At the front of a small robot the rubber track turns back over a free wheel, which must hold the plates' inner faces 5.6 mm from its axis to give the track its working stretch. With zero at the track's middle plane and outward positive, it turns on a 3 mm steel axle between a side frame at -13.25 mm and a 4.6 mm cap that reaches from 1.7 to 7.35 mm, and it must clear guide lugs 1.4 mm high that lie from 2.7 to 5.2 mm each side of the middle. Speed is about 145 rpm, a jammed track can press on it with 40 N, and 4,000 are needed a year for indoor use.

The 5.6 mm running radius sets an 11.2 mm band. It is 4.7 mm wide, so it fits between the lugs. Outside it the body steps down to 7.8 mm, which clears the outer lugs by 0.3 mm and still leaves a 1.3 mm wall round the cap's recess. A body of 8.4 mm would give the lugs their 1.4 mm but no room to spare: their tips would clear it by less than 0.1 mm, which moulding tolerances can use up. On the inner side only the 6 mm hub continues, so the inner lugs run free.

The wheel is moulded in ABS. So small a wheel would be a thick lump round its axle, so a ring is cored from the inner side, 2 mm deep, which leaves a 1.3 mm wall under the band.

The hub runs inward to 0.3 mm from the frame. The 3.15 mm bore ends 1.5 mm outside the track's middle, so a 40 N pull presses mostly on the last 4.5 mm: 2 × 40 / (3 × 4.5) = 6 MPa at the peak. A 4.8 mm recess in the outer end takes the cap.

CAD program (CadQuery, mm):

```python
"""Idler."""

import math
import cadquery as cq

DRAFT, BORE_DRAFT = 1, 0.55  # on mouldings
LEAD_IN = 0.3
TRACK_Y = 45.75
RUNNING_BORE = 3.15  # of the wheels
FRAME_Y = 32.5
LUG_H = 1.4
LUG_PLAY = 0.3  # between the outer lugs' tips and the body
IDLER_D = 11.2
IDLER_OUT = 6.5
BAND_W = 4.7
WHEEL_WALL = 1.3
HUB_D = 6
HUB_IN = FRAME_Y + 0.3 - TRACK_Y
IDLER_WEB = -0.3
ROOT_R = 0.4
CAP_D = 4.6
CAP_IN = 1.7
CAP_SEAT = CAP_IN - 0.2


def slope(height, angle=DRAFT):
    return height * math.tan(math.radians(angle))


def wheel_bore():
    """From the cap's seat down the bore and back up the inner hub."""
    bore, hub, seat = RUNNING_BORE / 2, HUB_D / 2, CAP_D / 2 + 0.1
    mouth = bore + slope(CAP_SEAT - HUB_IN, BORE_DRAFT)
    return [(seat, CAP_SEAT), (bore, CAP_SEAT), (mouth, HUB_IN + LEAD_IN), (mouth + LEAD_IN, HUB_IN), (hub - 0.2, HUB_IN)]


def web_roots(wheel, *heights):
    """The inside corners where a wheel's web meets hub and rim."""
    return wheel.edges("%CIRCLE").filter(lambda e: any(abs(e.Center().z - z) < 0.001 for z in heights))


band, rim, seat, half = IDLER_D / 2, IDLER_D / 2 - LUG_H - LUG_PLAY, CAP_D / 2 + 0.1, BAND_W / 2
idler = (
    cq.Workplane("XZ")
    .polyline([
        *wheel_bore(), (HUB_D / 2, IDLER_WEB), (band - WHEEL_WALL, IDLER_WEB), (band - WHEEL_WALL + 0.04, -half),  # cored from the inner side
        (band - 0.04, -half), (band, 0), (band - 0.04, half), (rim, half), (rim - 0.08, IDLER_OUT), (seat + 0.1, IDLER_OUT)])
    .close()
    .revolve(360, (0, 0, 0), (0, 1, 0))
    .faces(">Z").edges().fillet(LEAD_IN)
)
idler = web_roots(idler, IDLER_WEB).fillet(ROOT_R)

result = idler
```
